A slide on our robot ends its stroke against a hydraulic absorber, and the user shifts that absorber along the frame to suit each mould. Please design what holds it.

The frame is an aluminium profile. Datum: its outer face is x = 0, and z = 0 is the middle of a slot, 8.2 mm wide, that runs along y and takes M5 nuts. The profile's top edge is at z 20. The absorber is threaded M14 x 1.5 over 90 mm and lies along y at x 25, z 46.3, locked by a nut.

The slide's edge passes along x = 0 from z 44 to 56.7. A 30 mm air cylinder passes about x 28, z −20, and a 14 mm absorber about x 29, z 18. The stop brings 425 N along y. Oil mist; 600 a year.

The absorber sits 25 mm out and 46 mm above the slot, so its 425 N both twists and tips the holder. A leg 7 mm thick lies on the profile, and a head 42 mm long grips the absorber's thread over its full length.

Above the profile the back steps away by 3 mm, which lets the slide's edge pass. That leaves a neck of 4 x 42 mm. The absorber lies 20 mm from the neck's middle, and the twist of 425 x 20 = 8.5 N m puts about 40 MPa of shear in it, which 6061-T6 bears easily. A 5 mm radius leads from the leg into the head.

Two M5 screws, 24 mm apart, go into slot nuts, so loosening them frees the holder to slide. Their low heads stay clear of the cylinder, which passes 7 mm from the leg. The stepped outline and the long thread suit milling from the block; anodising follows.

The part in CadQuery (millimetres):

```python
"""Absorber holder."""

import cadquery as cq

PLATE_13 = 12.7
CLEAR = {3: 3.4, 4: 4.5, 5: 5.5, 6: 6.6, 8: 9, 10: 11}
BEAM_TOP = 462
FRAME_W = 320
PROFILE_H = 80
RAIL_20_TOP = 30
FRAME_X = 65  # middle of the carriage and of the crosswise frame
CARRIAGE_Z = BEAM_TOP + RAIL_20_TOP
FRAME_Z = CARRIAGE_Z + PLATE_13
FRAME_AXIS = FRAME_Z + PROFILE_H / 2
NEAR_FACE = FRAME_X + FRAME_W / 2
SLOT_Z = 20
UPPER_SLOT = FRAME_AXIS + SLOT_Z
FIXED_ABSORBER = (250, 611)
ABSORBER_D = 14
HOLDER_L, HOLDER_LEG, HOLDER_R, HOLDER_SCREW_Y = 42, 7, 13, 12


def outline(plane, corners, length):
    """A closed shape through (u, v) corners, extruded to both sides; a third number rounds that corner."""
    body = cq.Workplane(plane).polyline([c[:2] for c in corners]).close().extrude(length / 2, both=True)
    for c in corners:
        if len(c) > 2:
            corner = body.plane.toWorldCoords(c[:2])
            body = body.edges(cq.selectors.NearestToPointSelector(corner.toTuple())).fillet(c[2])
    return body


x, z, r = FIXED_ABSORBER[0] - NEAR_FACE, FIXED_ABSORBER[1] - UPPER_SLOT, HOLDER_R
shape = [(0, -12), (HOLDER_LEG, -12), (HOLDER_LEG, z - r, 5), (x + r, z - r, r - 1), (x + r, z + r, r - 1), (3, z + r, 8), (3, z - r - 5), (0, z - r - 12)]

absorber_hole = cq.Workplane("XZ").center(x, z).circle(ABSORBER_D / 2).extrude(HOLDER_L / 2, both=True)
screw_holes = (
    cq.Workplane("YZ")
    .pushPoints([(s * HOLDER_SCREW_Y, 0) for s in (-1, 1)])
    .circle(CLEAR[5] / 2)
    .extrude(HOLDER_LEG)
)

holder = outline("XZ", shape, HOLDER_L).cut(absorber_hole).cut(screw_holes)

result = holder
```
